Design the floor of a folding drone's electronics bay; 300 a year. It carries four arms, each putting up to 630 N sideways into its pivot in a hard landing. Outdoors, light rain. Datum: craft centre, y aft, mm.

- Pivot bushes Ø6.95: (±93,-152), (±123,163)
- Lock collars Ø7.95, open: (±83.5,-145.5), (±113.8,156.1); folded: (±93,-163.5), (±123,174.5). A Ø4.5 button swings between them about the pivot.
- M3 spacers: (±67,-169), (±70,-143), (±70,-52), (±53,-36), (±53,26), (±53,88), (±100,170), (±60,186)
- M3 stops: (±90.7,-172.9), (±119.9,183.8), (±77.5,-70), (±105,129)
- M3 rear sinks: (±64.1,115.7), (±88.7,132.9)
- M3 radios: (±21,150), (±21,178)
- M3 gimbal: (±24,-50), (±24,-18)
- Nose screws Ø2.9: (±40,-177)
- M2.5 front sinks: (±46.25,-127), (±46.25,-83), (±77.75,-127), (±77.75,-83); pads 24×36 pass at (±56,-105)
- Board standoffs Ø4.2: (±33.5,46.5), (±33.5,97.5), (±27.5,-128.5), (±27.5,-81.5)
- Antennas Ø6.35: (±90,176)
- Grommets Ø8: (0,-34), (0,-61); flat plugs pass between
- Folded arms: keep |x|>75.5 free, y 32–108

Everything mounts on a flat floor, so this is a laser-cut sheet with no bends. I choose 7075-T6, 1.2 mm thick. The 630 N pivot load on a 6.95 mm bush gives 630 / (6.95 × 1.2) = 76 MPa, far below yield, and the hard alloy resists wear where the bushes turn. Left bare it would pit in the rain, most of all against the stainless bushes, so the plate is black anodised and sealed once its holes are reamed. I keep the film to 10 µm. About half of it grows outward, which closes a hole by 0.01 mm and leaves the bushes and lock collars 0.04 mm of play. The steel board standoffs go in after the bath, which would attack them.

The pivot holes are 7 mm and the lock holes 8 mm. Both are reamed, because their play becomes play at the rotor. A 4.9 mm arc slot joins each pair of lock holes: the 4.5 mm button passes, but the collar cannot leave its hole until it is lifted.

The outline is wide at both pairs of pivots and narrows between them, which leaves the folded arms their room. The heat-sink pads pass through 24.4 × 36.4 mm windows. A 3.5 mm slot joins the two grommet holes, so the gimbal's plugs can pass before the grommets go in. M3 holes are 3.4 mm, which absorbs position errors across many screws.

The model, in CadQuery:

```python
"""Lower plate."""

from math import atan2, cos, degrees, radians, sin, tan
import cadquery as cq

CLEAR = {2: 2.4, 2.5: 2.9, 3: 3.4, 4: 4.3}


def pairs(*points):
    """Each point and its mirror image across x = 0."""
    return [(side * x, y) for x, y in points for side in (-1, 1)]


def square(x, y, centre=(0, 0)):
    return [(centre[0] + a * x, centre[1] + b * y) for b in (-1, 1) for a in (-1, 1)]


def both_x(half):
    """A whole outline from the corners (x, y[, radius]) of its +x half."""
    return [*half, *[(-p[0], *p[1:]) for p in reversed(half) if p[0]]]


def spot(origin, angle, x, y):
    """The point (x, y) of a frame at origin, turned by angle."""
    c, s = cos(radians(angle)), sin(radians(angle))
    return (round(origin[0] + x * c - y * s, 4), round(origin[1] + x * s + y * c, 4))


ROTOR_XY = 283
FRONT_PIVOT, REAR_PIVOT = (93, -152), (123, 163)
PIVOTS = pairs(FRONT_PIVOT, REAR_PIVOT)  # front left, front right, rear left, rear right
ROTORS = square(ROTOR_XY, ROTOR_XY)
HEADINGS = [degrees(atan2(r[1] - p[1], r[0] - p[0])) for p, r in zip(PIVOTS, ROTORS)]
FOLDS = [(to - h + 180) % 360 - 180 for h, to in zip(HEADINGS, (90, 90, -90, -90))]  # folded, the arms lie along the waist
ROOTS = list(zip(PIVOTS, HEADINGS))
ROOT_W = 31
COLLAR_D = 30
TUBE_D = 25
BUSH_D = 7
LOCK_R = 11.5
LOCK_COLLAR_D = 8
LOCK_SLOT = 4.9
PLATE_T = 1.2
PLATE_FRONT = [(12, -191), (110, -175)]
FRONT_SHOULDER = [(123, -168, 8), (125, -155, 10), (97, -114, 120), (82, -68, 120)]
REAR_SHOULDER = [(108, 125, 80), (154, 140, 5), (155, 161, 15), (142, 185, 10), (88, 193, 200), (0, 198, 600)]
LOWER_OUTLINE = both_x([*PLATE_FRONT, *FRONT_SHOULDER, (72, -18, 200), (68, 45, 200), (74, 111, 4), *REAR_SHOULDER])
SPACER_D = 6
SIDE_X, SIDE_Y, SIDE_PITCH, TAIL_SPACER = 53, 26, 62, (60, 186)
NOSE_SPACER, SHOULDER_SPACERS, HIP_SPACER = (67, -169), [(70, -143), (70, -52)], (100, 170)
SIDE_SPACERS, TAIL_SPACERS = [NOSE_SPACER, *SHOULDER_SPACERS, *[(SIDE_X, SIDE_Y + k * SIDE_PITCH) for k in (-1, 0, 1)]], pairs(HIP_SPACER, TAIL_SPACER)
SPACERS = pairs(*SIDE_SPACERS) + TAIL_SPACERS
OPEN_STOPS = [spot(*root, 10, (ROOT_W + SPACER_D) / 2 * (-1 if fold > 0 else 1)) for root, fold in zip(ROOTS, FOLDS)]
FOLD_STOPS = pairs((FRONT_PIVOT[0] - (TUBE_D + SPACER_D) / 2, -70), (REAR_PIVOT[0] - (COLLAR_D + SPACER_D) / 2, 129))
LOCK_HOLES = [spot(pivot, heading + a, -LOCK_R, 0) for (pivot, heading), fold in zip(ROOTS, FOLDS) for a in (0, fold)]
NOSE_SCREWS = pairs((40, -177))
STANDOFF_D = 4.2
SINK_T = 8
SINK_PAD, SINK_BOLTS, SINK_EDGE_X, FRONT_PAD_Y = (36, 24, 4), square(22, 15.75), (-21, 9), -6  # the front pads stand inboard, clear of the side panels
FRONT_SINK, REAR_SINK, REAR_SINK_ANGLE = (62, -105), (79, 131), 35
FRONT_PADS = pairs((FRONT_SINK[0] + FRONT_PAD_Y, FRONT_SINK[1]))
FRONT_SINK_SCREWS = pairs(*[(FRONT_SINK[0] + y, FRONT_SINK[1] - x) for x, y in SINK_BOLTS])
REAR_SINK_SCREWS = pairs(*[spot(REAR_SINK, REAR_SINK_ANGLE, x, -SINK_T / 2) for x in SINK_EDGE_X])
POWER_Y = 72
POWER_HOLES = square(33.5, 25.5)
GIMBAL_BOARD_Y = -105
GIMBAL_BOARD_HOLES = square(27.5, 23.5)
RADIOS = pairs((21, 164))
RADIO_BOLTS = [(0, -14), (0, 14)]
ANTENNAS = pairs((90, 176))
SMA_HOLE = 6.5
PAN_Y = -34
ISOLATOR_POSTS = square(24, 16)
PAN_LEAD_X = 27
SMALL_GROMMET = (3.6, 8, 11)
PLUG_SLOT = 3.5
BELLY_GROMMETS = [(0, PAN_Y), (0, PAN_Y - PAN_LEAD_X)]


def rounded(corners):
    """Each corner as (start, middle, end) of its fillet, or as (point,) if it is sharp."""
    out = []
    for k, corner in enumerate(corners):
        p, r = cq.Vector(*corner[:2]), corner[2] if len(corner) > 2 else 0
        if not r:
            out.append((p,))
            continue
        a, b = ((cq.Vector(*corners[i % len(corners)][:2]) - p).normalized() for i in (k - 1, k + 1))
        half = a.getAngle(b) / 2
        out.append((p + a * (r / tan(half)), p + (a + b).normalized() * (r / sin(half) - r), p + b * (r / tan(half))))
    return out


def outline(corners):
    """A closed wire through corners (x, y[, radius]), the first of them sharp."""
    first, *bends = rounded(corners)
    wire = cq.Workplane("XY").moveTo(first[0].x, first[0].y)
    for start, *arc in bends:
        wire = wire.lineTo(start.x, start.y)
        if arc:
            wire = wire.threePointArc(*[(p.x, p.y) for p in arc])
    return wire.close()


def arc_slot(body, centre, r, start, sweep, width):
    """Cut an arc slot with square ends, which lie inside the lock holes."""
    outer, inner = ([spot(centre, start + share * sweep, r + side * width / 2, 0) for share in (0, 0.5, 1)] for side in (1, -1))
    return (
        body.moveTo(*outer[0])
        .threePointArc(outer[1], outer[2])
        .lineTo(*inner[2])
        .threePointArc(inner[1], inner[0])
        .close()
        .cutBlind(PLATE_T)
    )


def pierce(body, d, at):
    return body.pushPoints(at).circle(d / 2).cutBlind(PLATE_T)


def shifted(points, y):
    return [(a, b + y) for a, b in points]


RADIO_SCREWS = [(x + a, y + b) for x, y in RADIOS for a, b in RADIO_BOLTS]
BOARD_SCREWS = shifted(POWER_HOLES, POWER_Y) + shifted(GIMBAL_BOARD_HOLES, GIMBAL_BOARD_Y)

plate = outline(LOWER_OUTLINE).extrude(PLATE_T)
plate = pierce(plate, BUSH_D, PIVOTS)
for pivot, heading, fold in zip(PIVOTS, HEADINGS, FOLDS):
    plate = arc_slot(plate, pivot, LOCK_R, heading + 180, fold, LOCK_SLOT)
plate = pierce(plate, LOCK_COLLAR_D, LOCK_HOLES)
plate = pierce(plate, CLEAR[3], SPACERS + OPEN_STOPS + FOLD_STOPS + NOSE_SCREWS + REAR_SINK_SCREWS + RADIO_SCREWS + shifted(ISOLATOR_POSTS, PAN_Y))
plate = pierce(plate, CLEAR[2.5], FRONT_SINK_SCREWS)
plate = pierce(plate, STANDOFF_D, BOARD_SCREWS)
plate = pierce(plate, SMA_HOLE, ANTENNAS)
plate = pierce(plate, SMALL_GROMMET[1], BELLY_GROMMETS)
# with the grommets out, the gimbal's plugs pass here
plate = plate.moveTo(0, PAN_Y - PAN_LEAD_X / 2).rect(PLUG_SLOT, PAN_LEAD_X).cutBlind(PLATE_T)
pads = (
    cq.Workplane("XY")
    .pushPoints(FRONT_PADS)
    .rect(SINK_PAD[1] + 0.4, SINK_PAD[0] + 0.4)
    .extrude(PLATE_T)
    .edges("|Z")
    .fillet(2)
)

result = plate.cut(pads)  # black anodised 10 µm and sealed, after reaming
```
